- Sits between the cemented doublet and the front element of a lens, and sets the air gap between them.
- Datum: the vertex of the doublet's front face, z = 0, forward positive.
- Doublet: 37 mm across, convex front face of 31.6 mm radius.
- Front element: 37 mm across, with a flat ground ring from 35 to 37 mm diameter on its rear face, which must lie at z = -0.15 mm.
- Both glasses sit in a bore of 37.05 mm. A threaded retainer presses the stack together from the front.
- Light uses the middle 35 mm.
- -10 to 50 °C; 10,000 a year.

The polished face of the doublet is the true reference, so the rear of the spacer bears on it with a cone rather than a sharp edge. The cone runs from 36.6 to 35 mm diameter, at the slope of the 31.6 mm sphere there, and touches the glass along a line without digging in. Outside it a flat land 0.2 mm wide clears the doublet's rim and saves a knife edge.

The front end is flat, 1 mm wide, and meets the ground ring of the front element. The spacer is 5.69 mm long overall, which puts that ring at z = -0.15.

The outside is 37 mm, the same as the glass, so the spacer centres in the same bore. The inside is 35 mm, just clear of the light. I turn and part it off from 6061-T6 aluminium, with the cone and bore cut in one chucking, and anodise it black because its bore faces the light.

The model, in CadQuery:

```python
"""Spacer. z runs forward, with the vertex of the doublet's front face at z = 75: take 75 off for z from the brief's datum."""

from math import sqrt
import cadquery as cq

FRONT_FACES = ((236, 75.5), (52, 80))  # crown SK2, n = 1.60738, V = 56.7
DOUBLET_FACES = ((23.2, 57.5), (31.6, 75))  # biconvex crown BK7 (1.51680, 64.2), 14 thick, cemented at R800 to biconcave flint BASF2 (1.66446, 36.0)
GLASS_D = 37
GLASS_CLEAR = 35


def on_face(face, d):
    """z of a polished face at diameter d."""
    radius, vertex = face
    return round(vertex - radius + sqrt(radius**2 - d**2 / 4), 2)


def seat(face, outer, inner):
    """The cone that bears on the rim of a polished face."""
    return [(outer, on_face(face, outer)), (inner, on_face(face, inner))]


def section(*points):
    """Half the section of a turned piece."""
    return cq.Workplane("XZ").polyline([(d / 2, z) for d, z in points]).close()


SPACER_CONE, SPACER_FRONT = seat(DOUBLET_FACES[1], GLASS_D - 0.4, GLASS_CLEAR), on_face(FRONT_FACES[0], GLASS_CLEAR)

spacer = section(
    SPACER_CONE[0],
    (GLASS_D, SPACER_CONE[0][1]),
    (GLASS_D, SPACER_FRONT),
    (GLASS_CLEAR, SPACER_FRONT),
    SPACER_CONE[1],
).revolve(360, (0, 0), (0, 1))

result = spacer
```
